Two 4 mm ABS half shells meet along the front of a massage robot's column. They are to become one shell, lifted over the frame by hand. This part joins them from behind.

Heights are from the floor:

- The seam runs from 228 to 772 mm, along a front that is curved across and leans back 0.12 mm per mm.
- The shells have a light slot on the seam: 24 mm wide from 255 to 383 mm, then 3 mm wide up to 691 mm. Green LEDs behind this part must shine through it.
- An emergency stop button with a 22 mm thread, 16 mm long, sits on the seam at 729 mm. Its nut, 5 mm thick, tightens behind this part.
- At least 45 mm is free behind the shells.
- 300 a year, indoors.

Light has to pass and glue has to hold, so the strip is clear PETG. It is thermoformed to the inside of the nose, because a flat strip would touch the curved shells only along its two edges.

It is 60 mm wide. Beside the widest part of the light slot that still leaves 18 mm of bond on each shell. It runs from 236 to 764 mm, which keeps its ends 8 mm inside the seam's and clear of the neighbours above and below.

The wall is 3 mm, set 0.2 mm behind the shells to leave room for glue. At the stop button it backs the 4 mm shells, so the nut clamps across the seam on about 7 mm. The 22.5 mm hole for the button is drilled in a jig after forming.

The model, in build123d:

```python
"""Nose strip. Both side shells are bonded on it and their seam is filled, which makes them one shell. It is clear for the light, and backs the stop button."""

import math
from functools import cache
from build123d import *

SHELL = 4
BASE_TOP = 228
NOSE_X, NOSE_SLOPE = -306, 0.12  # the nose is a straight line, rising from the base's top
COLUMN_ROWS = [(200, 0, 241, 259, 2.1), (400, 0, 202, 250, 2.1), (600, 0, 172, 255, 2.1), (800, 0, 157, 310, 2.1), (1000, 20, 152, 400, 2.15), (1200, 40, 149, 500, 2.6)]
TAIL_FULLNESS = 2.6
NOSE_STRIP = (60, 236, 764)
NOSE_STRIP_WALL = 3
NOSE_BOND = 0.2
STOP_Z = 729
BUTTON_HOLE = 22
CHEEK_FRONT = -190
DOWN = (Align.CENTER, Align.CENTER, Align.MAX)


def sin(degrees):
    return math.sin(math.radians(degrees))


def cos(degrees):
    return math.cos(math.radians(degrees))


def facing(point, normal, x=None):
    """A place at the point with its z along the normal."""
    normal = Vector(normal).normalized()
    x = Vector(x or ((0, 1, 0) if abs(normal.X) > 0.9 else (1, 0, 0)))
    return Plane(point, x - normal * x.dot(normal), normal).location


def at(place, x=0, y=0, z=0):
    return (place * Pos(x, y, z)).position


def oval(place, front, back, half, fullness, tail=None):
    """A smooth closed section, from an ellipse (fullness 2) toward a rounded box."""
    points = []
    for angle in range(0, 360, 15):
        c, s = cos(angle), sin(angle)
        n = tail if tail and c > 0 else fullness
        r = (abs(c) ** n + abs(s) ** n) ** (-1 / n)
        points.append(at(place, (back if c > 0 else front) * r * c, half * r * s))
    return Face(Wire([Edge.make_spline(points, periodic=True, parameters=list(range(len(points) + 1)))]))


def drill(spots, d, depth, above=0.0):
    """Holes that run down each spot's z."""
    with Locations(*[spot * Pos(0, 0, above) for spot in spots]):
        Cylinder(d / 2, depth + above, align=DOWN, mode=Mode.SUBTRACT)


def nose(z):
    return NOSE_X + (z - BASE_TOP) * NOSE_SLOPE


def on_nose(z):
    """A place on the nose, z outward and y up."""
    return facing((nose(z), 0, z), (-1, 0, NOSE_SLOPE), (0, -1, 0))


@cache
def column(inset=0.0):
    with BuildPart() as skin:
        loft([oval(Pos(x, 0, z), x - nose(z) - inset, back - inset, half - inset, full, TAIL_FULLNESS) for z, x, half, back, full in COLUMN_ROWS])
    return skin.part


BEHIND_NOSE = SHELL + NOSE_BOND + NOSE_STRIP_WALL

wide, bottom, top = NOSE_STRIP
with BuildPart() as strip:
    add(column(SHELL + NOSE_BOND))
    with Locations((CHEEK_FRONT, 0, bottom)):
        Box(200, wide, top - bottom, align=(Align.MAX, Align.CENTER, Align.MIN), mode=Mode.INTERSECT)
    add(column(BEHIND_NOSE), mode=Mode.SUBTRACT)
    drill([on_nose(STOP_Z)], BUTTON_HOLE + 0.5, 12, 2)

result = strip.part
```
